- Carries the steering servo inside a model boat's stern.
- Datum: centre line and outer transom face; x starboard, y forward, in mm.
- Aft: plywood on the transom ends at y 5. It has a slot 3.15 high, from x -34 to -14, open from y 2.
- Forward: an upright frame offers two tabs, 3 thick, at y 93 to 96 and x 14 to 34 on both sides. They end flush with the shelf's top.
- Servo brackets: M3 screws at x -21.2 and -28.7, y 37.3 and 85.3.
- Aerial tube: 3.2 across, at (-42, 22).
- Keep clear: a 17 mm flange at x 10, out to y 3, with a steering rod rising forward from it; a metal plate at x 33 to 53, y 5 to 10.
- The rod pulls or pushes with up to 58 N.
- Damp bilge air. 1,500 a year.

This is a flat plate whose work is to hold positions, so I laser-cut it from 3 mm plywood, the thickness the aft slot takes. It glues well to its plywood neighbours, and varnish keeps out the damp.

- One 20 mm tab enters the aft slot and stops 0.2 mm short of its end. Two slots take the frame's tabs with 0.15 mm of play. These three joints place the shelf and carry the rod's 58 N into the structure.
- Starboard of x -2 the plate starts only at y 28. That clears the flange, the rod where it runs low, and the metal plate.
- Four 3.2 mm holes take the servo brackets' screws, so the servo can be changed.
- A 3.3 mm hole holds the aerial tube.
- A window, 33 x 50 mm, opens the starboard half.

The model, in build123d:

```python
"""Servo shelf."""

from build123d import *

HULL_WALL = 2.0
M3_HOLE = 3.2
PIVOT_X = 31
PIVOT_Y = -42
TILLER_Z = 40
TILLER_HOLES = [(-21, -7), (-24.6, -7)]  # from the pivot; the link sits in the first
BALL_STAND = 5.2
ROD_SLOPE = 25.5
ROD_SPAN = 104
HORN_R = 15
PLY, PLY_PLAY = 3, 0.15
SERVO_W = 20
SERVO_EAR = 8
SERVO_EAR_T = 2.5
SERVO_HOLES = (48, 10)
HORN_FACE = 7.5
CLEAT_SCREWS = (8, 15.5)
FRAME_Y = 93
SHELF_X = (-48, 44)
SHELF_TO = 101
SHELF_TABS = (-34, -14)
AERIAL_AT = (-42, 22)
AERIAL_D = 3.2
TILLER_BALL = Vector(PIVOT_X + TILLER_HOLES[0][0], PIVOT_Y + TILLER_HOLES[0][1], TILLER_Z - BALL_STAND)
ROD_AT = Pos(TILLER_BALL) * Rot(ROD_SLOPE, 0, 0)
SERVO_AXIS = (ROD_AT * Pos(-BALL_STAND - HORN_FACE, ROD_SPAN, -HORN_R)).position
CLEAT_X = SERVO_AXIS.X - SERVO_EAR - SERVO_EAR_T
CLEAT_YS = [SERVO_AXIS.Y + SERVO_W / 2 + way * SERVO_HOLES[0] / 2 for way in (-1, 1)]
INSIDE = HULL_WALL + PLY  # the forward face of the transom doubler


def outline(corners, holes=(), cuts=()):
    """A face from corners (x, y) or (x, y, radius), less round holes (x, y, d) and other faces."""
    if sum(a[0] * b[1] - b[0] * a[1] for a, b in zip(corners, [*corners[1:], corners[0]])) < 0:
        corners = corners[::-1]
    with BuildSketch() as sketch:
        Polygon(*[c[:2] for c in corners], align=None)
        for x, y, radius in [c for c in corners if len(c) > 2 and c[2]]:
            fillet(sketch.vertices().sort_by_distance((x, y, 0))[0], radius)
        for x, y, d in holes:
            with Locations((x, y)):
                Circle(d / 2, mode=Mode.SUBTRACT)
        for cut in cuts:
            add(cut, mode=Mode.SUBTRACT)
    return sketch.face()


def oblong(x0, x1, y0, y1, radius=0):
    return [(x0, y0, radius), (x1, y0, radius), (x1, y1, radius), (x0, y1, radius)]


def shelf_face():
    (x0, x1), (t0, t1) = SHELF_X, SHELF_TABS
    corners = [(x0, INSIDE), (t0, INSIDE), (t0, HULL_WALL + 0.2), (t1, HULL_WALL + 0.2), (t1, INSIDE), (-2, INSIDE), (-2, 28, 6), (x1, 28, 4), (x1, SHELF_TO, 3), (x0, SHELF_TO, 3)]
    slots = [outline(oblong(a - PLY_PLAY / 2, b + PLY_PLAY / 2, FRAME_Y - PLY_PLAY / 2, FRAME_Y + PLY + PLY_PLAY / 2)) for a, b in ((t0, t1), (-t1, -t0))]
    holes = [(CLEAT_X - x, y, M3_HOLE) for x in CLEAT_SCREWS for y in CLEAT_YS] + [(*AERIAL_AT, AERIAL_D + 0.1)]
    return outline(corners, holes, slots + [outline(oblong(4, x1 - 7, 36, FRAME_Y - 7, 5))])


face = shelf_face()
t = PLY

with BuildPart() as sheet:
    extrude(face, t, dir=(0, 0, 1))

result = sheet.part
```
